This cover closes the middle of a palm-sized quadcopter and stops its four motors from rising. Take the frame's deck as zero height and the craft's centre as origin. The frame below is a tub 33.4 mm across with four hollow arms on the diagonals, narrowing to 6.4 mm wide at 28 mm radius. They lead to 6.0 mm motors at 29.4 mm radius, whose tops stand at +3.3 mm and whose 0.8 mm shafts must pass freely. Propeller hubs turn from +4.7 mm up.

A circuit board with its top at -0.6 mm needs holding down near 15 mm radius on the diagonals, and a colour light in its middle must show through. Screws of 1.4 mm come up from below at 22.2 mm radius, through seats at -2.6 mm, and end at +1.0 mm. The tub's wall has two notches to close: 5.0 mm wide at 73.5 degrees, down to -0.5 mm, and 4.4 mm wide at 108 degrees, down to -1.4 mm. Each motor's leads run in along its arm, and two 0.5 mm sensor leads cross the top of the tub's wall at each of 0, 90, 180 and 270 degrees. The arms at 135 and 315 degrees take the clockwise propellers and must be marked. It sees 850 mm falls and is painted gold. We need 500,000 a year.

One ABS moulding with 1.0 mm walls does all of this, and ABS takes the gold paint. Its outline follows the tub and arms, with 3 mm blends where they meet.

Each arm ends in a collar bored 6.1 mm, with a 4.6 mm eye on top. The lip between the two overlaps the motor's can by 0.7 mm and sits 0.1 mm above it, so the can is trapped and the shaft runs free. The collar stops at +4.3 mm, which leaves 0.4 mm under the propeller's hub.

The bosses, 3 mm across with 1.1 mm pilots, reach down to the screw seats. The screws therefore clamp boss on seat, and the skirt stays 0.1 mm off the deck. Four gaps in it, 2.5 mm wide and 1.1 mm high, let the sensor leads in. Four short ribs end 0.05 mm above the board and keep it down.

Two tongues hang from the skirt to close the notches. The middle is a low dome with an eye and arc-shaped slots, through which the light shows. A raised dot marks each arm that takes a clockwise propeller.

CAD program (CadQuery, mm):

```python
"""Centre cover. The frame's deck, zero height in the brief, is at z = 18 here."""

from math import acos, atan2, cos, degrees, radians, sin, sqrt, tan
import cadquery as cq

WALL = 1.0  # of the airframe's mouldings
DRAFT = 1
SHUT_OFF = 2.2  # draft of windows and notches in which a mould shuts steel on steel
LEAD_IN, INSIDE_CORNER = 0.3, 0.3
AXES = (0, 90, 180, 270)  # bearings of the arc-shaped slots and of the sensor leads
DIAGONALS = (45, 135, 225, 315)  # bearings of the arms and motors
CAGE_R = 55
TOP_Z = 46
SPOKE_W = 3
TUB_R = 16.7
ARM_SIDE = ((13, 6.6), (19, 4.2), (28, 3.2))  # along the arm, half width
SOCKET_D = 8.1
DUCT_W, DUCT_OUT = 1.4, 4.3  # the motor leads' way up
COVER_Z = (18.1, 21.3)
COVER_EDGE = 0.8
COVER_BLEND = 3
DOME_R, DOME_Z = 11.8, (21.6, 23.5)
EYE_D = 4.6
DOME_SLOTS, DOME_SLOT_W, DOME_SLOT_ARC = (5.3, 7.9, 10.4), 1.1, 50
DECK_SLOT_R, DECK_SLOT_W, DECK_SLOT_ARC = 14, 1.7, 31
ARM_SLOTS, ARM_SLOT_W = ((17.3, 3), (19.5, 2.4)), 0.8  # radius, length
DOME_RIB_W, DOME_RIB_H = 0.9, 0.25
COLLAR_Z, COLLAR_EYE_D, COLLAR_PLAY = 22.3, 4.6, 0.1
COLLAR_SLOT_W, COLLAR_SLOT_Z = 1.1, 19.8
MARK_D = 1.2
MARK_H = 0.2
MARK_ARM_R = 23.6
PILOT_D = 1.1
BOSS_D = 3
SCREW_R, BOSS_Z = 22.2, 15.4
ROTOR_R = 29.4
MOTOR_D, MOTOR_L, MOTOR_Z = 6, 15, 6.3
BOARD_T = 0.8
BOARD_Z = 16.6
CLAMP_SPAN, CLAMP_W = (14.8, 15.8), 1.0
SWITCH_BEARING = 108
SLIDER_Z = (14.8, 16.4)
SLIDER_PLAY = 0.2
SWITCH_NOTCH_W = 4.2
JACK_BEARING = 73.5
JACK_W = 4.2
JACK_H = 5.7
JACK_PLAY = 0.15
BOARD_TOP = BOARD_Z + BOARD_T
MOTOR_TOP = MOTOR_Z + MOTOR_L
JACK_NOTCH_W = JACK_W + 2 * JACK_PLAY
NOTCHES = ((JACK_BEARING, JACK_NOTCH_W, BOARD_Z - JACK_H - JACK_PLAY, SHUT_OFF, BOARD_TOP + 0.1), (SWITCH_BEARING, SWITCH_NOTCH_W, SLIDER_Z[0] - SLIDER_PLAY, 3, BOARD_Z))


def polar(r, bearing, side=0):
    """The point r out along a bearing, and side to the left of it."""
    c, s = cos(radians(bearing)), sin(radians(bearing))
    return (r * c - side * s, r * s + side * c)


def at(r, bearing, z=0):
    """A place r out along a bearing, its x pointing outward."""
    return cq.Location((*polar(r, bearing), z), (0, 0, 1), bearing)


def lean(height, draft=DRAFT):
    return height * tan(radians(draft))


def facing_down(z):
    return cq.Plane((0, 0, z), (1, 0, 0), (0, 0, -1))


def turned(section):
    """A solid of revolution about z, from the corners (r, z) of its section."""
    return cq.Workplane("XZ").polyline(section).close().revolve(360, (0, 0, 0), (0, 1, 0))


def ring(r0, r1, z0, z1):
    return turned([(r0, z0), (r1, z0), (r1, z1), (r0, z1)])


def post(d, z0, z1, draft=DRAFT):
    """A round post from its root at z0 to its tip at z1, where it is d across."""
    return turned([(0, z0), (d / 2 + lean(abs(z1 - z0), draft), z0), (d / 2, z1), (0, z1)])


def bore(d, mouth, end, lead_in=LEAD_IN, draft=0):
    """A hole with a lead-in at its mouth."""
    inward = lead_in if end > mouth else -lead_in
    return turned([(0, mouth), (d / 2 + lead_in / 2, mouth), (d / 2, mouth + inward), (d / 2 - lean(abs(end - mouth) - lead_in, draft), end), (0, end)])


def rib(x0, x1, w, z0, z1, draft=DRAFT):
    """A rib along x from its root at z0, where it is w wide, to z1; drafted all round."""
    root = cq.Workplane("XY", origin=(0, 0, z0)) if z1 > z0 else cq.Workplane(facing_down(z0))
    return root.center((x0 + x1) / 2, 0).rect(x1 - x0, w).extrude(abs(z1 - z0), taper=draft)


def around(shape, bearings, r=0):
    return cq.Workplane("XY").newObject([shape.val().moved(at(r, b)) for b in bearings])


def arc_slot(r, w, arc):
    """A cutter for a round-ended slot along an arc, about the x axis."""
    a = arc / 2
    return (
        cq.Workplane("XY", origin=(0, 0, COVER_Z[0]))
        .moveTo(*polar(r + w / 2, -a))
        .threePointArc((r + w / 2, 0), polar(r + w / 2, a))
        .threePointArc(polar(r, a, w / 2), polar(r - w / 2, a))
        .threePointArc((r - w / 2, 0), polar(r - w / 2, -a))
        .threePointArc(polar(r, -a, -w / 2), polar(r + w / 2, -a))
        .close()
        .extrude(DOME_Z[1])
    )


def arc_middle(centre, r, p, q):
    return centre + ((p + q) * 0.5 - centre).normalized() * r


def cover_plan(inset):
    """The outline of tub and arms, with blends of COVER_BLEND between them."""
    side = [cq.Vector(x, y - inset) for x, y in ARM_SIDE]
    flank = cq.Edge.makeThreePointArc(*side)
    centre, flank_r = flank.arcCenter(), flank.radius()
    tub_r, blend_r = TUB_R - inset, COVER_BLEND + inset

    # the blend's centre, from its distances to the centres of tub and flank
    a, b, d = tub_r + blend_r, flank_r - blend_r, centre.Length
    bearing = degrees(atan2(centre.y, centre.x) - acos((a**2 + d**2 - b**2) / (2 * a * d)))
    blend = cq.Vector(*polar(a, bearing))
    on_tub = blend.normalized() * tub_r
    on_arm = centre + (blend - centre).normalized() * flank_r
    half = [
        on_tub,
        arc_middle(blend, blend_r, on_tub, on_arm),
        on_arm,
        arc_middle(centre, flank_r, on_arm, side[-1]),
        side[-1],
    ]

    plan = cq.Workplane("XY", origin=(0, 0, COVER_Z[0])).moveTo(*polar(on_tub.x, DIAGONALS[0], -on_tub.y))
    for bearing in DIAGONALS:
        right = [polar(p.x, bearing, -p.y) for p in half]
        left = [polar(p.x, bearing, p.y) for p in half]
        plan = (
            plan.threePointArc(right[1], right[2])
            .threePointArc(right[3], right[4])
            .lineTo(*left[4])
            .threePointArc(left[3], left[2])
            .threePointArc(left[1], left[0])
            .threePointArc(polar(tub_r, bearing + 45), polar(on_tub.x, bearing + 90, -on_tub.y))
        )
    return plan.close()


def cover_dome(inset, r=DOME_R):
    """The cover's middle, a spherical cap, inset from its outer face."""
    rise = DOME_Z[1] - DOME_Z[0]
    ball = (DOME_R**2 + rise**2) / (2 * rise)

    def cap(x):
        return (x, DOME_Z[1] - ball + sqrt((ball - inset) ** 2 - x**2))

    return (
        cq.Workplane("XZ")
        .moveTo(*cap(0))
        .threePointArc(cap(r / 2), cap(r))
        .lineTo(r, COVER_Z[0] + 1)
        .lineTo(0, COVER_Z[0] + 1)
        .close()
        .revolve(360, (0, 0, 0), (0, 1, 0))
    )


def cover_room():
    """What is open from below in the cover."""
    low, ceiling = COVER_Z[0], COVER_Z[1] - WALL
    return (
        cover_plan(WALL)
        .extrude(ceiling - low)
        .faces(">Z")
        .edges("%CIRCLE")
        .fillet(INSIDE_CORNER)
        .union(cover_dome(WALL, DOME_R - 0.5))
        .cut(around(post(SOCKET_D - 0.2, low, ceiling, 0), DIAGONALS, ROTOR_R))
        .union(around(bore(MOTOR_D + COLLAR_PLAY, low, MOTOR_TOP + 0.1), DIAGONALS, ROTOR_R))
        # ways for the motor leads into the collars, and for the sensor leads through the skirt
        .union(around(rib(ROTOR_R - DUCT_OUT - 0.5, ROTOR_R, DUCT_W, low, low + 0.6, 0), DIAGONALS))
        .union(around(rib(TUB_R - 2, TUB_R + 0.3, SPOKE_W - 0.5, low, low + 1.1, 5), AXES))
    )


low, top = COVER_Z
ceiling = top - WALL

collar = (
    turned([(0, low), (SOCKET_D / 2, low), (SOCKET_D / 2 - lean(COLLAR_Z - low), COLLAR_Z), (0, COLLAR_Z)])
    .faces(">Z")
    .edges()
    .fillet(COVER_EDGE)
    .cut(around(rib(MOTOR_D / 2 - 0.3, SOCKET_D, COLLAR_SLOT_W + 2 * lean(COLLAR_Z - COLLAR_SLOT_Z, 3), COLLAR_Z, COLLAR_SLOT_Z, 3), (90, 270)))
)

bar = rib(-DOME_R, DOME_R, DOME_RIB_W, 0, TOP_Z, 0)
cross = bar.rotate((0, 0, 0), (0, 0, 1), 45).union(bar.rotate((0, 0, 0), (0, 0, 1), 135))
dome_ribs = cover_dome(-DOME_RIB_H, DOME_R - 0.2).intersect(cross)

boss = post(BOSS_D, ceiling, BOSS_Z).cut(bore(PILOT_D, BOSS_Z, ceiling - 0.2))

vents = cq.Workplane("XY", origin=(0, 0, low)).circle(EYE_D / 2).extrude(DOME_Z[1])
for r in DOME_SLOTS:
    vents = vents.union(around(arc_slot(r, DOME_SLOT_W, DOME_SLOT_ARC), AXES))
vents = vents.union(around(arc_slot(DECK_SLOT_R, DECK_SLOT_W, DECK_SLOT_ARC), AXES))
for r, length in ARM_SLOTS:
    slot = cq.Workplane("XY", origin=(0, 0, low)).slot2D(length, ARM_SLOT_W, 90).extrude(DOME_Z[1])
    vents = vents.union(around(slot, DIAGONALS, r))

cover = (
    cover_plan(0)
    .extrude(top - low)
    .faces(">Z")
    .edges("%CIRCLE")
    .fillet(COVER_EDGE)
    .union(cover_dome(0))
    .union(dome_ribs)
    .union(around(collar, DIAGONALS, ROTOR_R))
    .cut(cover_room())
    .cut(vents)
    .cut(around(post(COLLAR_EYE_D, MOTOR_TOP, COLLAR_Z, 0), DIAGONALS, ROTOR_R))
    .union(around(boss, DIAGONALS, SCREW_R))
    .union(around(post(MARK_D, top, top + MARK_H, 30), DIAGONALS[1::2], MARK_ARM_R))
)
# ribs that hold the board down, and tongues that close the notches of switch and socket
cover = cover.union(around(rib(*CLAMP_SPAN, CLAMP_W, ceiling, BOARD_TOP + 0.05, 0.5), DIAGONALS))
for bearing, width, floor, slope, end in NOTCHES:
    sector = rib(0, CAGE_R, width + 2 * lean(end - floor, slope) - 0.3, 0, TOP_Z, 0)
    cover = cover.union(ring(TUB_R - WALL, TUB_R, end, low).intersect(around(sector, (bearing,))))

result = cover
```
